Three of these planets turn on a carrier between the sun and fixed ring of a 3:1 servo gearbox. We need 3,600 a year. Dimensions count from the pin axis and the planet's mid-plane.

- **Sun:** 42 teeth, axis 25.2 mm away, profile shift −0.35, root Ø31.04, tip Ø34.64.
- **Ring:** 84 teeth, on the sun's axis, shift +0.35, tip Ø66.16, root Ø69.76.
- **Both:** spur, module 0.8, 20°, 15 mm wide, centred, teeth thinned by 0.02 mm.
- **Pin:** Ø7.01, surrounded by 14 loose needles, 2 × 13.8 mm.
- **Thrust washers:** Ø13, hardened, inner faces at ±7.15 mm.

Shocks in both directions put 635 N on each mesh and 1,270 N on the pin. Normal running is 46 N per mesh at 4,000 rpm about the pin, for 20,000 h on one grease fill, with the casing at 0 to 80 °C. Tooth play may add 6 arcmin at the carrier.

The centre distance sets 21 teeth: 0.8 × (42 + 21)/2 = 25.2 mm. The sun's −0.35 shift calls for +0.35 here. The Ø18.96 tip then clears both mating roots by 0.2 mm.

Sun and ring push on opposite flanks, so each tooth bends both ways every turn. With 635 N at the tip, the root sees about 6 × 635 × 1.8/(14 × 1.55²) = 204 MPa, before any notch effect.

I chose 31CrMoV9, turned, hobbed and nitrided. Nitriding needs no quench, so the teeth are cut to size, and the hob runs out freely at both ends. The hard bore, ground to Ø11.02, is the needle race, with 0.01 mm nominal play. A sleeve would eat into the 2.2 mm rim under the teeth.

The 14 mm width leaves 0.3 mm end play between the washers, and the teeth stay within the 15 mm width of sun and ring. Thinning the teeth by 0.02 mm gives 0.04 mm play per mesh, or 0.04/25.2 rad = 5.5 arcmin at the carrier.

CAD program (build123d, mm):

```python
"""Planet, on the z axis from z = 0 to 14; the brief's mid-plane is at z = 7."""

from math import acos, cos, dist, pi, radians, sin, tan
from build123d import *

BREAK = 0.3
G6 = 0.01
MODULE = 0.8
PLANET_Z = 21
SHIFT = 0.35
PRESSURE = 20
THINNING = 0.02
PIN_D = 7.01
NEEDLE_D = 2
NEEDLE_L = 13.8
NEEDLES = (PIN_D, PIN_D + 2 * NEEDLE_D, NEEDLE_L)
PLANET_W = 14
RACE_D = NEEDLES[1] + G6


def polar(r, angle):
    return r * cos(angle), r * sin(angle)


def contour(*corners):
    """Half section of a turned piece, up the outside and down the inside: (diameter, z[, chamfer])."""
    points = []
    for k, (d, z, *size) in enumerate(corners):
        if not size:
            points.append((d, z))
            continue
        for d2, z2, *_ in (corners[k - 1], corners[(k + 1) % len(corners)]):
            share = size[0] / dist((d / 2, z), (d2 / 2, z2))
            points.append((d + (d2 - d) * share, z + (z2 - z) * share))
    return points


def half_section(points):
    with BuildSketch(Plane.XZ) as sketch:
        with BuildLine():
            Polyline([(d / 2, z) for d, z in points], close=True)
        make_face()
    return sketch.sketch


def flanks(teeth, shift, below, above, thinning):
    """Points on the two involute flanks of each spur tooth, anticlockwise."""
    pitch_r = MODULE * teeth / 2
    base = pitch_r * cos(radians(PRESSURE))
    root, tip = pitch_r + MODULE * (shift - below), pitch_r + MODULE * (shift + above)
    thickness = MODULE * (pi / 2 + 2 * shift * tan(radians(PRESSURE))) - thinning

    def involute(r):
        angle = acos(min(1, base / r))
        return tan(angle) - angle

    radii = [root + (tip - root) * k / 5 for k in range(6)]
    side = [(r, thickness / 2 / pitch_r + involute(pitch_r) - involute(r)) for r in radii]
    return [[polar(r, 2 * pi * k / teeth - way * half) for r, half in side[::way]] for k in range(teeth) for way in (1, -1)]


def gear_outline(sides):
    with BuildSketch() as sketch:
        with BuildLine():
            for k, flank in enumerate(sides):
                Line(sides[k - 1][-1], flank[0])
                Spline(flank)
        make_face()
    return sketch.sketch


PLANET_D = MODULE * (PLANET_Z + 2 + 2 * SHIFT)
PLANET = contour((PLANET_D, 0, BREAK), (PLANET_D, PLANET_W, BREAK), (RACE_D, PLANET_W, BREAK), (RACE_D, 0, BREAK))

with BuildPart() as planet:
    revolve(half_section(PLANET))
    extrude(gear_outline(flanks(PLANET_Z, SHIFT, 1.25, 1.1, THINNING)), PLANET_W, mode=Mode.INTERSECT)

result = planet.part
```
